A machine deck ends 60 mm short of the frame at its front and at its rear. Please close that gap with a strip, 400 a year, two to a machine.

The datum is the top of the frame's legs. The deck's surface lies 28 mm above it, and the strip should be level with it. Side bars limit the length to 1440 mm.

The strip can rest only on the two legs, one near each end. Each leg offers an M8 thread, 20 mm deep, 20 mm in from the side bar and 20 mm from the frame's side of the gap. Nothing supports the strip between them.

An operator may rest a full tote of 150 N on the middle. Nothing should stand above the deck to catch a tote's foot.

The strip is a beam 1400 mm long between its screws, and 28 mm is all the height it gets. A hollow box uses that height best: 59 x 28 mm outside with 3 mm walls, extruded in 6063 and sawn to 1439 mm, which leaves 0.5 mm at each end.

Its second moment is (59 x 28³ - 53 x 22³) / 12 = 60,900 mm⁴. With 150 N in the middle it sags 2 mm, at a stress of 52,500 / 4,350 = 12 MPa. A flat 3 mm sheet would hang through.

The box is 1 mm narrower than the gap. At 60 mm it would fill the gap with no play, and a strip or a deck slightly over size would keep it from dropping in. At 59 mm, with the holes 10 mm from its middle line, it has 0.5 mm on each side. That costs less than 2% of the stiffness.

One M8 button screw holds each end. Its head passes a 15 mm hole in the upper wall and bears on the lower wall, round a 9 mm hole. So the head lies inside the box, below the deck's surface, and tightening it doesn't crush the section. An M8 x 20 then has 17 mm in the leg.

CAD program (CadQuery, mm):

```python
"""Deck edge. The origin is in the middle of the box, 14 mm above the tops of the legs: y points up, z runs along the strip, and -x points to the frame's side of the gap."""

import cadquery as cq

CLEAR = {3: 3.4, 4: 4.5, 5: 5.5, 6: 6.6, 8: 9}
COUNTERBORE = {3: 5.8, 4: 7.5, 5: 9, 6: 11, 8: 15}
WIDTH = 1520
GRID = 40
HALF = GRID / 2
PLANK = (160, 28)
PLANK_START = 100

wide = PLANK_START - GRID - 1  # 0.5 of play on each side, so that it drops in

edge = (
    cq.Workplane("XY")
    .rect(wide, PLANK[1])
    .rect(wide - 6, PLANK[1] - 6)
    .extrude(WIDTH / 2 - GRID - 0.5, both=True)
)

for top, d in ((PLANK[1] / 2, COUNTERBORE[8]), (3 - PLANK[1] / 2, CLEAR[8])):  # the screws' heads pass the upper wall
    edge = edge.cut(
        cq.Workplane("XZ", origin=(0, top, 0))
        .pushPoints([(-10, side * (WIDTH / 2 - 3 * HALF)) for side in (-1, 1)])
        .circle(d / 2)
        .extrude(3)
    )

result = edge
```
